A lifting arm hangs from a vertical bearing housing, a steel tube of 120 mm outside diameter, which passes up through a level ceiling flange 18 mm thick. Four ribs stiffen the corner between the tube and the flange's underside, 90° apart. The tube runs 170 mm down from the flange. Levelling screws come through the flange 150 mm from the tube's axis, in line with the ribs, and need a key from below. As the arm turns, each rib takes up to 11 kN, upward or downward, centred 35 mm out from the tube. Indoors, dry; 240 a year.

The load reverses as the arm turns, so the rib needs long seams on both edges more than it needs thickness. I laser-cut it from 8 mm S235 and weld it in.

It reaches 60 mm out from the tube, to 120 mm from the axis, which leaves the levelling screws free. Down the tube it runs 110 mm. At the tube 100 mm of edge remains to be welded: 11 kN at 35 mm is 385 N m, and on an 8 × 100 mm section that gives 29 MPa, with 14 MPa of shear.

The inner corner is cut off by 10 mm, so that the rib clears the ring seam between tube and flange. The outer edge slopes from a 10 mm face at the flange to a 10 mm foot on the tube. Those blunt ends give the welder something to close the seam round, where a sharp tip would burn away.

CAD program (OpenSCAD, mm):

```openscad
// Housing rib.

$fn = 96;

RIB_T = 8;
RIB_W = 60;
RIB_H = 110;

module rib() {
    linear_extrude(RIB_T)
        polygon([
            [0, -10], [10, 0], [RIB_W, 0],
            [RIB_W, -10], [10, -RIB_H], [0, -RIB_H]
        ]);
}

rib();
```
